- A small flight camera of 7 g tilts between two metal cheeks. This part lies between the camera and the left cheek. It must hold the angle in flight, yet let a finger change it without tools.
- The gap from cheek to camera is 1.0 mm. The camera's side is flat from 8.5 mm behind the pivot's axis to 2 mm in front of it, toward the lens, where a 1 mm chamfer begins.
- An M2 pivot screw runs through the cheek into the camera. Take its axis as datum, y to the rear and z up.
- The cheek is 5 mm thick and has a window with corners at (4.4, 3.8), (4.4, −5.2), (7.2, −5.2), (9.6, 0.6) and (9.6, 3.8) mm, rounded to 1.1 mm.
- The cheek's own outline has corners at (−6.3, −13.6), (9.7, −13.6), (9.2, −7), (12, 0), (12, 6), (8.5, 10.8), (−1.5, 10.8), (−2.7, 13.6), (−5.3, 13.6), (−12.2, 3.5) and (−12.2, −4.8) mm, rounded to between 1.1 and 3 mm.
- The part must not turn with the camera.
- The finger pushes at the lens, 14 mm from the axis; about 5 N feels right.
- Outdoors, with vibration. 2,000 a year.

Friction has to hold the camera, and it should stay steady when the gap varies a little. That calls for something soft under light squeeze: silicone, compression moulded.

If the whole sheet were squeezed, the camera would be hard to move. So only a 7 mm boss round the pivot touches it. The boss is 1.2 mm thick in a 1.0 mm gap. The camera's flat side ends 2 mm in front of the axis, so only 28.6 of the boss's 34.7 mm² bear on it. At 3 MPa that presses with 3 × 0.167 × 28.6 mm² = 14 N. With a friction of 0.8 at 2.4 mm radius, this boss and its partner hold about 55 mN m, or 4 N at the lens, a fifth less than feels right. The value needs a test, since the pivot screws add to the squeeze. If it stays low, bosses 1.25 mm thick bring it to nearly 5 N.

The rest of the sheet is 0.85 mm thick and stands 0.15 mm clear of the camera. It lines most of the cheek.

A plug 2.5 mm deep fills the cheek's window, so the damper can't turn. Its end is chamfered 0.4 mm to find the way in.

The model, in build123d:

```python
"""Left damper, in the craft's coordinates: the pivot's axis lies at y = -45, z = 18, and the camera's middle at x = 0. Drawn at its free thickness. The cheeks squeeze only the boss round the pivot against the camera, which a finger can then tilt; the pivot screws add to it."""

from build123d import *

M2_CLEAR = 2.2
POST_X = 13
CHEEK_T = 5
CHEEK_X = POST_X - CHEEK_T / 2
PLUG_WINDOW = [(-40.6, 21.8, 1.1), (-40.6, 12.8, 1.1), (-37.8, 12.8, 1.1), (-35.4, 18.6, 1.1), (-35.4, 21.8, 1.1)]
PIVOT_Y, PIVOT_Z = -45, 18
DAMPER_EDGE = [(-56.2, 21, 2.5), (-49.5, 12, 4), (-41, 6.5, 3), (-36.5, 6.5, 1.5), (-36.5, 11.5, 3), (-33.8, 18, 3), (-33.8, 23.5, 3), (-38, 28.3, 3), (-50.8, 28.3, 3)]
DAMPER_BOSS_D, DAMPER_SQUEEZE, DAMPER_CLEAR, DAMPER_PLUG = 7, 0.2, 0.15, 2.5
CAMERA_W = 19


def outline(corners):
    """A flat shape through corners (x, y, radius)."""
    with BuildSketch() as shape:
        with BuildLine():
            FilletPolyline(*[c[:2] for c in corners], radius=[c[2] for c in corners], close=True)
        make_face()
    return shape.sketch


gap = CHEEK_X - CAMERA_W / 2
with BuildPart() as damper:
    with BuildSketch(Plane.YZ.offset(CHEEK_X)):
        add(outline(DAMPER_EDGE))
    extrude(amount=DAMPER_CLEAR - gap)
    with BuildSketch(Plane.YZ.offset(CHEEK_X)), Locations((PIVOT_Y, PIVOT_Z)):
        Circle(DAMPER_BOSS_D / 2)
    extrude(amount=-gap - DAMPER_SQUEEZE)
    with BuildSketch(Plane.YZ.offset(CHEEK_X)), Locations((PIVOT_Y, PIVOT_Z)):
        Circle(M2_CLEAR / 2)
    extrude(amount=-gap - DAMPER_SQUEEZE, mode=Mode.SUBTRACT)
    with BuildSketch(Plane.YZ.offset(CHEEK_X)):
        add(outline(PLUG_WINDOW))
    extrude(amount=DAMPER_PLUG)
    chamfer(damper.faces().sort_by(Axis.X)[-1].edges(), 0.4)

result = damper.part
```
